- Turns a robot's gesturing arm and carries it. Datum: outer face of the frame's cheek, outward positive.
- Two bearings, bore 12, inner rings 14.9 mm outside: from −4 to 1 and from 48.5 to 53.5. Their housing ends at 53.5.
- A gear sits from −25.5 to −4.2 on a 12 mm D bore, its flat 5 mm from the axis. It must be kept from sliding off.
- The arm's plastic shell seats at 59.5, in a 47 mm recess: 3 mm wall, 12.3 mm hole, four M3 screws on a 24 mm circle through a 2 mm clamp disc.
- A fixed 5 mm dowel, 18.5 mm straight above the axis, reaches out to 58.5. It must stop the arm 5 degrees beyond a swing of 150, which runs from 30 back to 120 forward of hanging. When the arm hangs, one of its four screws is straight above the axis too.
- A 3 mm lead runs from the frame into the arm.
- Loads: 30 N outward, 250 mm below the axis; 4.9 N m at stall.
- Yearly need: 2,000.

Shaft and arm flange are one turned piece of 6061-T6, so no joint between them can work loose. The hand pull bends the shaft with 7.5 N m at the outer bearing. A 12 mm shaft with a 6 mm bore sees 47 MPa there, and the bore passes the lead easily.

A 14.5 mm step, 1 mm long, rests on the bearing's inner ring only and keeps the flange off the housing. At the other end a flat 5 mm from the axis drives the gear, and still leaves 2 mm over the bore. A groove of 11.5 mm takes a circlip behind the gear.

The 46 mm flange is 5 mm thick and holds four M3 threads for the arm. It also has an arc slot, 6 mm wide, whose ends meet the dowel 80 degrees each side of the middle. So the stop acts on the shaft itself and spares the gears when a visitor pushes the arm against it. A 12 mm spigot beyond the flange centres shell and clamp disc.

CAD program (build123d, mm):

```python
"""Shoulder shaft."""

import math
from build123d import *

ARM_BACK = 30
ARM_FORWARD = 120
WALL = 3
ARM_FLANGE_D = 46
ARM_FLANGE_X = 162.5
ARM_FLANGE_T = 5
ARM_PCD = 24
HEAVY = 4
MEDIUM = 2
BRIDGE_X = 108
HORN_Z = 14.5
GEAR_WEB = 3
GEAR_FAR = HORN_Z + GEAR_WEB  # far face of the gear's teeth, inward from the cheek's outer face; its hub goes on from there
OVERRUN = 5
PIN_D = 5
STOP_SLOT = 6
SHOULDER_BEARING = (12, 14.9, 15.4, 21, 5)
SHAFT_D = SHOULDER_BEARING[0]
SHAFT_FLAT = 5
SHOULDER_PIN_R = 18.5
SHOULDER_NOSE = 53.5
FLANGE_FROM = ARM_FLANGE_X - BRIDGE_X
FLANGE_TO = FLANGE_FROM + ARM_FLANGE_T
HUB_END = -GEAR_FAR - 8
SHOULDER_SHAFT = ((SHAFT_D, HUB_END - 3.5, SHOULDER_NOSE), (14.5, SHOULDER_NOSE, FLANGE_FROM), (ARM_FLANGE_D, FLANGE_FROM, FLANGE_TO), (SHAFT_D, FLANGE_TO, FLANGE_TO + WALL + MEDIUM))
SHOULDER_BORE, SHOULDER_GROOVE = 6, (11.5, HUB_END - 1.1, HUB_END)
SLOT_HALF = (ARM_BACK + ARM_FORWARD) / 2 + OVERRUN - math.degrees((STOP_SLOT - PIN_D) / 2 / SHOULDER_PIN_R)


def slab(x0, x1, y0, y1, z0, z1):
    return Solid.make_box(x1 - x0, y1 - y0, z1 - z0, Plane(origin=(x0, y0, z0)))


def polar(r, angles):
    return [(r * math.cos(math.radians(a)), r * math.sin(math.radians(a))) for a in angles]


def holes(plane, spots, d, depth=None):
    """Holes in the piece that is being built: through all, or so deep to each side of the plane."""
    with Locations([plane.location * Pos(*spot) for spot in spots]):
        Cylinder(d / 2, 2 * (depth or 1500), mode=Mode.SUBTRACT)


DIAGONALS = (45, 135, 225, 315)
ARM_FLANGE_HOLES = polar(ARM_PCD / 2, DIAGONALS)


def contour(steps, inside=False, lead_in=0.4):
    """(radius, z) along stepped diameters, with a chamfer on each corner that stands out."""
    sign, points = -1 if inside else 1, []
    for k, (d, z0, z1) in enumerate(steps):
        low = k == 0 or sign * (d - steps[k - 1][0]) > 0
        high = k == len(steps) - 1 or sign * (d - steps[k + 1][0]) > 0
        points += [(d / 2 - sign * lead_in, z0), (d / 2, z0 + lead_in)] if low else [(d / 2, z0)]
        points += [(d / 2, z1 - lead_in), (d / 2 - sign * lead_in, z1)] if high else [(d / 2, z1)]
    return points


def through(steps, d):
    """A plain bore from end to end."""
    return ((d, steps[0][1], steps[-1][2]),)


def turned(steps, bore=None, lead_in=0.4):
    """Revolves the steps into the piece that is being built."""
    inner = contour(bore, True, lead_in) if bore else [(0, steps[0][1]), (0, steps[-1][2])]
    with BuildSketch(Plane.XZ, mode=Mode.PRIVATE) as section:
        Polygon(*contour(steps, False, lead_in), *inner[::-1], align=None)
    revolve(section.sketch, Axis.Z)


def groove(d, z0, z1):
    add(Solid.make_cylinder(d, z1 - z0, Plane.XY.offset(z0)) - Solid.make_cylinder(d / 2, z1 - z0, Plane.XY.offset(z0)), mode=Mode.SUBTRACT)


with BuildPart() as shaft:
    turned(SHOULDER_SHAFT, through(SHOULDER_SHAFT, SHOULDER_BORE))
    groove(*SHOULDER_GROOVE)
    add(slab(-20, -SHAFT_FLAT, -20, 20, -50, -HEAVY), mode=Mode.SUBTRACT)
    holes(Plane.XY, ARM_FLANGE_HOLES, 3)  # tapped M3
    with BuildSketch(Plane.XY.offset(FLANGE_FROM)):  # its ends meet the housing's dowel
        SlotArc(CenterArc((0, 0), SHOULDER_PIN_R, -SLOT_HALF, 2 * SLOT_HALF), STOP_SLOT)
    extrude(amount=ARM_FLANGE_T, dir=(0, 0, 1), mode=Mode.SUBTRACT)

result = shaft.part
```
